A five-inch (127 mm) propeller for a racing quadcopter, turning anticlockwise seen from above. Pilots break them often, so it should bend before it shatters.

Mounting, from the motor's seat face upward:
- The seat is 12 mm across, on a 5 mm shaft.
- The thread starts 5.2 mm up and the shaft ends at 15.5 mm. The clamping nut has an 11.8 mm flange and needs about the top 8 mm.
- The motor's rim, 27.6 mm across, turns 4.1 mm below the seat.

Duty:
- 13 N of lift at 28,000 rpm, for about 0.14 N m.
- The nearest neighbouring propeller turns on an axis 144 mm away.
- Outdoor use, 0 to 35 °C.

Supply 3,000 a year for new aircraft; spares come on top.

Twisted blades, thousands a year and a material that bends before it breaks lead to injection moulding in polycarbonate.

Three blades share the 13 N, 4.3 N each. The chord is widest, 21 mm, at 28 mm radius and narrows to about 7 mm at the tip. Measured along the shaft, sections thin from 3 mm in the hub to 1.2 mm; square to its steep slope, the root is only about 2.2 mm thick. The edges stay 0.8 mm thick so that they fill. Whether the blades reach 13 N has to be measured.

The root carries the spinning blade, so a 1.5 mm fillet blends it into the hub all round. I estimate 38 MPa there against a yield of about 60 MPa, still to be proved by spinning.

The hub is 13 mm across and 7.5 mm high, which leaves the nut its 8 mm. Three curved pockets thin the walls beside them to about 1.3 mm. Above the pockets, and between them behind each blade, the hub stays solid and about 3 mm thick, so it cools unevenly: the first mouldings must be cut open there and checked for voids before any is spun. The gate lies across the bore and is drilled out to 5.05 mm. Low ribs mark the blade backs, and three small notches the trailing edges.

The part in FreeCAD (millimetres):

```python
"""Propeller CCW. hand: 1 turns anticlockwise seen from above, -1 clockwise."""

import FreeCAD as App
import Part
from FreeCAD import Vector
from math import cos, hypot, radians, sin, tan

HUB_D, HUB_HIGH, HUB_BORE, BLADES, DRAFT = 13, 7.5, 5.05, 3, 1  # the gate lies across the bore and is drilled out
HUB_POCKET_R, HUB_POCKET, HUB_POCKET_DEEP, HUB_POCKET_ARC = 4.5, 1.4, 4.5, 60
BLADE_EDGE, CAMBER = 0.8, 0.035  # blunt edges that fill in the mould
BLADE_FILLET = 1.5  # each blade blends into the hub all round, so that no notch stands at its root
BLADE = [  # radius; leading edge y, z; trailing edge y, z; depth
    (4.5, 2.8, 6.2, -2.8, 1.1, 3.0),
    (10, 5.2, 6.6, -5.0, 0.7, 2.5),
    (16, 7.7, 6.6, -7.3, 0.6, 1.9),
    (22, 9.4, 6.5, -9.3, 0.6, 1.6),
    (28, 10.0, 6.2, -10.2, 0.7, 1.4),
    (35, 9.2, 5.8, -9.3, 0.9, 1.3),
    (42, 7.7, 5.4, -7.6, 1.3, 1.25),
    (49, 6.1, 5.0, -6.3, 1.8, 1.25),
    (56, 4.5, 4.5, -5.2, 2.2, 1.2),
    (63.4, 2.8, 4.0, -4.0, 2.6, 1.2),
]
NOTCHES, NOTCH_D = [(52.3, -6.3), (56, -5.7), (59.7, -5.1)], 2.4
RIB, RIB_HIGH, RIB_RING, CUFF_R, SPINE_END = 0.6, 0.2, (14, 4), 20, 36  # on each blade's back: a ring, an arc across the root, a spine
UP = Vector(0, 0, 1)


def camber_line(row, hand, share):
    """The point of a blade section's middle line, at a share of the chord from the leading edge."""
    radius, lead_y, lead_z, trail_y, trail_z, _ = row
    arch = 4 * share * (1 - share) * CAMBER * (lead_y - trail_y)
    return Vector(radius, hand * (lead_y + share * (trail_y - lead_y)), lead_z + share * (trail_z - lead_z) + arch)


def blade_section(row, hand, lift=0.0):
    fullness = {0.0: 0, 0.1: 0.6, 0.3: 1, 0.6: 0.85, 1.0: 0}
    back, face = ([camber_line(row, hand, s) + Vector(0, 0, lift + side * (BLADE_EDGE + f * (row[5] - BLADE_EDGE)) / 2) for s, f in fullness.items()] for side in (1, -1))
    curves = []
    for points in (back, face):
        curve = Part.BSplineCurve()
        curve.interpolate(Points=points, Parameters=list(fullness))
        curves.append(curve.toShape())
    return Part.Wire([curves[0], Part.makeLine(back[-1], face[-1]), curves[1], Part.makeLine(face[0], back[0])])


def blade_loft(hand, lift=0.0):
    return Part.makeLoft([blade_section(row, hand, lift) for row in BLADE], True, False, False, 8)


def slot_arc(radius, start, arc, width, z=0.0):
    """The outline of a round-ended slot along an arc about the Z axis."""

    def at(r, angle, along=0.0):
        a = radians(angle)
        return Vector(r * cos(a) - along * sin(a), r * sin(a) + along * cos(a), z)

    inner, outer = radius - width / 2, radius + width / 2
    middle, end = start + arc / 2, start + arc
    return Part.Wire([
        Part.Arc(at(outer, start), at(outer, middle), at(outer, end)).toShape(),
        Part.Arc(at(outer, end), at(radius, end, width / 2), at(inner, end)).toShape(),
        Part.Arc(at(inner, end), at(inner, middle), at(inner, start)).toShape(),
        Part.Arc(at(inner, start), at(radius, start, -width / 2), at(outer, start)).toShape(),
    ])


def blade_ribs(hand):
    """The raised lines on a blade's back."""
    centre = Vector(RIB_RING[0], 0, 0)
    ring = Part.makeCylinder((RIB_RING[1] + RIB) / 2, HUB_HIGH, centre).cut(Part.makeCylinder((RIB_RING[1] - RIB) / 2, HUB_HIGH, centre))
    cuff = Part.Face(slot_arc(CUFF_R, -20, 40, RIB)).extrude(UP * HUB_HIGH)
    a, b = Vector(CUFF_R, -RIB / 2, 0), Vector(SPINE_END, -RIB / 2, 0)
    c, d = Vector(SPINE_END, RIB / 2, 0), Vector(CUFF_R, RIB / 2, 0)
    spine = Part.Face(Part.Wire([
        Part.makeLine(a, b),
        Part.Arc(b, Vector(SPINE_END + RIB / 2, 0, 0), c).toShape(),
        Part.makeLine(c, d),
        Part.makeLine(d, a),
    ])).extrude(UP * HUB_HIGH)
    ribs = cuff.fuse([spine, ring]).removeSplitter()
    return ribs.common(blade_loft(hand, RIB_HIGH))


hand = 1

over = 2 * BLADE_FILLET  # the hub starts this much too tall, so that the fillets run out through its faces
end = HUB_D / 2 - (HUB_HIGH / 2 + over) * sin(radians(DRAFT))

blade = blade_loft(hand).fuse(blade_ribs(hand).Solids)
blade = blade.cut([Part.makeCylinder(NOTCH_D / 2, HUB_HIGH, Vector(x, hand * y, 0)) for x, y in NOTCHES])

half_high = HUB_HIGH / 2 + over
hub = Part.makeCone(end, HUB_D / 2, half_high, Vector(0, 0, -over))
hub = hub.fuse(Part.makeCone(HUB_D / 2, end, half_high, Vector(0, 0, HUB_HIGH / 2)))
hub.rotate(Vector(0, 0, 0), UP, 180)  # the seam lies between two blades

propeller = hub.fuse([blade.rotated(Vector(0, 0, 0), UP, k * 360 / BLADES) for k in range(BLADES)]).Solids[0]
roots = [
    e for e in propeller.Edges
    if isinstance(e.Curve, Part.BSplineCurve) and all(hypot(v.X, v.Y) < HUB_D / 2 + 0.01 for v in e.Vertexes)
]
propeller = propeller.makeFillet(BLADE_FILLET, roots)

reach = BLADE[-1][0] + 10
propeller = propeller.common(Part.makeBox(2 * reach, 2 * reach, HUB_HIGH, Vector(-reach, -reach, 0)))
propeller = propeller.cut(Part.makeCone(HUB_BORE / 2 + HUB_HIGH * sin(radians(0.6)), HUB_BORE / 2, HUB_HIGH))

pockets = []
for k in range(BLADES):
    start = (k + 0.5) * 360 / BLADES - HUB_POCKET_ARC / 2
    narrow = HUB_POCKET - 2 * HUB_POCKET_DEEP * tan(radians(DRAFT))
    pockets.append(Part.makeLoft([
        slot_arc(HUB_POCKET_R, start, HUB_POCKET_ARC, HUB_POCKET),
        slot_arc(HUB_POCKET_R, start, HUB_POCKET_ARC, narrow, HUB_POCKET_DEEP),
    ], True, True))
propeller = propeller.cut(pockets)

result = propeller
Part.show(result)
```
